Needed: 600 a year of the outer shear web for a small aircraft's wing. It stands between two carbon caps, each 8 mm wide and 1 mm thick, bonded above and below it. Lengths run outboard from a point 0.3 mm past a rib's outer face. The caps go on for 512 mm, and the gap between them tapers from about 26 mm to 10. At the datum this gap runs from 5.5 mm below the chord plane to 20.7 above. At the datum a tongue of the inner web comes through the rib. It is 3 mm thick, stands from 2 to 12 mm above the chord plane and reaches 12 mm past the datum. At 9 g the wing outboard of the first 50 mm lifts with 117 N, and the web must carry that shear at the lowest mass.

A web only has to carry shear between the caps. Plywood of 3 mm does that, matches the tongue's thickness and glues well to carbon. The laser cuts the tapered outline and all openings in one go.

The inboard end is a fork: a slot 10.2 mm high and 12.2 deep takes the tongue with 0.1 mm above and below for glue.

Seventeen round holes save mass. They start 48 mm from the end, clear of the fork, and follow each other every 24 mm. They shrink from 14 mm to 8 as the web gets lower, so bars remain above and below. The narrowest post, between the first holes, is 10 mm wide. Shear of 117 N over a height of 25 mm puts 112 N on it, and on 30 mm² that is about 4 MPa.

CAD program (build123d, mm):

```python
"""Spar. From the socket rib to 90 mm short of the wing's tip; its fork takes the root spar's tongue. x runs outboard along the web from the shoulder of the root spar's tenon, so the brief's datum, at the fork's mouth, lies at x = 154.4; y is up from the chord plane. At 9 g the posts between its holes bear 4 MPa of shear."""

import functools
import math
from bisect import bisect
from build123d import *

JOINT_Y, FIN_T, TIP_Y = 243, 4, 1000
PANEL_Y = JOINT_Y + FIN_T
CENTRE_WING = [(30, -40, 484, 0, 0, 34, 20), (68, -20, 453, 0, 0, 33, 18), (100, -11, 425, 0, 0, 32, 16), (150, -5, 383, 0, 0, 30, 13),
               (200, -2, 353, 0, 0, 29, 12), (JOINT_Y, 0, 339, 0, 0, 28, 11)]
PANEL = [(PANEL_Y, 0, 338, 0, 0, 28, 11), (290, 2, 332, 1, 0, 27, 11), (345, 6, 338, 3, 0, 26, 11), (405, 11, 346, 5, -1, 25, 11),
         (445, 11, 336, 6, -2, 24, 11), (500, 4, 315, 7, -3, 23, 10), (600, -10, 274, 8, -4, 21, 9), (700, -23, 230, 9, -5, 18, 8),
         (800, -37, 181, 10, -6, 15, 7), (875, -47, 141, 11, -7, 13, 6), (920, -53, 114, 12, -6, 11, 5), (955, -57, 82, 13, -3, 8, 4),
         (980, -60, 44, 13, 1, 5, 3), (994, -61, 4, 14, 6, 3.4, 2.4), (TIP_Y, -62, -36, 14, 11, 2, 1.8)]
STATIONS = (0, 0.005, 0.02, 0.05, 0.1, 0.2, 0.3, 0.4, 0.5, 0.65, 0.8, 0.92, 1)
ORDINATES = {1: (0, 0.16, 0.34, 0.55, 0.75, 0.95, 1, 0.96, 0.86, 0.6, 0.31, 0.11, 0),
             -1: (0, 0.24, 0.48, 0.71, 0.87, 0.98, 1, 0.97, 0.89, 0.72, 0.46, 0.2, 0)}
WING_SKIN = 0.5
BOND = 0.15                                   # glue line
RIM = 0.09
LAND = RIM + WING_SKIN                        # half the thickness of the trailing edge
PLY, SPAR_T, SPAR_CAP = 3, 3, (8, 1)          # a carbon cap above and below the web
SOCKET_END = 403
SOCKET_RIB_T = 6
SPAR_X = 190
SPAR_END = 910
SPAR_SPLICE, SPLICE_L = (2, 12), 12           # its inner part ends in a tongue that passes the socket rib at half height and goes on into the outer part
SPAR_HOLES, SPAR_HOLE_PITCH = (14,) * 7 + (12,) * 5 + (10,) * 3 + (8,) * 2, 24   # lighten its outer part
SWEEP = 8
CUT = Mode.SUBTRACT


def between(rows, s):
    """The row at s, on curves that pass through the given rows and never overshoot them."""
    rates = [[(v - u) / (b[0] - a[0]) for u, v in zip(a, b)] for a, b in zip(rows, rows[1:])]
    slopes = [rates[0], *([2 * p * q / (p + q) if p * q > 0 else 0 for p, q in zip(a, b)] for a, b in zip(rates, rates[1:])), rates[-1]]
    k = min(max(bisect([r[0] for r in rows], s) - 1, 0), len(rows) - 2)
    h = rows[k + 1][0] - rows[k][0]
    t = (s - rows[k][0]) / h
    if not 0 <= t <= 1:
        end = k + (t > 1)
        return [v + p * (s - rows[end][0]) for v, p in zip(rows[end], slopes[end])]
    return [(1 + 2 * t) * (1 - t) ** 2 * a + t * (1 - t) ** 2 * h * p + t * t * (3 - 2 * t) * b + t * t * (t - 1) * h * q
            for a, b, p, q in zip(rows[k], rows[k + 1], slopes[k], slopes[k + 1])]


def steps(a, b, count):
    return [a + (b - a) * k / count for k in range(count + 1)]


def lines(*points):
    return [Edge.make_line(a, b) for a, b in zip(points, points[1:])]


def cos(degrees):
    return math.cos(math.radians(degrees))


@functools.cache
def wing_row(y):
    return between(CENTRE_WING if abs(y) < JOINT_Y + FIN_T / 2 else PANEL, abs(y))


def chord_z(x, y):
    _, te, le, z_te, z_le, _, _ = wing_row(y)
    return z_te + (z_le - z_te) * (x - te) / (le - te)


def wing_height(u, y, side):
    """The skin's height over the chord, at the share u of the chord from the leading edge."""
    shape = between([(math.sqrt(s), o) for s, o in zip(STATIONS, ORDINATES[side])], math.sqrt(max(u, 0)))[1]
    land = LAND if abs(y) > JOINT_Y + FIN_T / 2 else LAND * (1 - (1 - u) ** 8)
    return land + shape * (wing_row(y)[5 if side > 0 else 6] - LAND)


def skin_z(x, y, side, depth=0.0):
    """Height of the wing's upper or lower surface, or of the surface that lies depth inside it."""
    _, te, le, *_ = wing_row(y)
    h, ahead = (wing_height((le - p) / (le - te), y, side) for p in (x, x + 0.1))
    return chord_z(x, y) + side * (h - depth * math.hypot(1, 1.1 * (ahead - h) / 0.1))


def spar_x(y):
    return SPAR_X - (abs(y) - PANEL_Y - PLY) * math.tan(math.radians(SWEEP))


def prism(face, z0, z1, mode=Mode.ADD):
    extrude(face.moved(Location((0, 0, z0))), amount=z1 - z0, dir=(0, 0, 1), mode=mode)


def disc(x, y, d):
    return Face(Wire.make_circle(d / 2, Plane((x, y, 0))))


def plate(outline, thickness, *openings):
    with BuildPart() as p:
        prism(outline, 0, thickness)
        for opening in openings:
            prism(opening, 0, thickness, CUT)
    return p.part


def window(x0, x1, y0, y1):
    return Face(Wire.make_polygon([(x0, y0), (x1, y0), (x1, y1), (x0, y1)]))


def outline_between(top, bottom):
    return Face(Wire([Edge.make_spline(top), *lines(top[-1], bottom[-1]), Edge.make_spline(bottom[::-1]), *lines(bottom[0], top[0])]))


def spar_z(y, side, depth, width, line_x=spar_x):
    """The level that lies depth under the skin all across a strip of that width."""
    return side * min(side * skin_z(line_x(y) + off, y, side, depth) for off in (-width / 2, width / 2))


def web_edge(y0, y1, *level):
    """An edge along a swept line; x runs along that line from y0."""
    return [((y - y0) / cos(SWEEP), spar_z(y, *level)) for y in steps(y0, y1, 24)]


SPAR_START = PANEL_Y + PLY + 0.35
SPLICE_AT, SPLICE_HALF = (SOCKET_END - SOCKET_RIB_T / 2 - SPAR_START) / cos(SWEEP), SOCKET_RIB_T / 2 + 0.3


def spar_web(x0, x1):
    """A length of the shear web between the caps."""
    under = WING_SKIN + BOND + SPAR_CAP[1] + 0.05
    return outline_between(*(web_edge(SPAR_START, SPAR_END, side, under, SPAR_CAP[0]) for side in (1, -1))) & window(x0, x1, -40, 40)


start, (low, high) = SPLICE_AT + SPLICE_HALF, SPAR_SPLICE
middle = lambda x: sum(spar_z(SPAR_START + x * cos(SWEEP), side, WING_SKIN, SPAR_T) for side in (1, -1)) / 2
holes = [disc(x := start + (k + 2) * SPAR_HOLE_PITCH, middle(x), d) for k, d in enumerate(SPAR_HOLES)]

result = plate(spar_web(start, TIP_Y), SPAR_T, window(start - 1, start + SPLICE_L + 0.2, low - 0.1, high + 0.1), *holes)
```
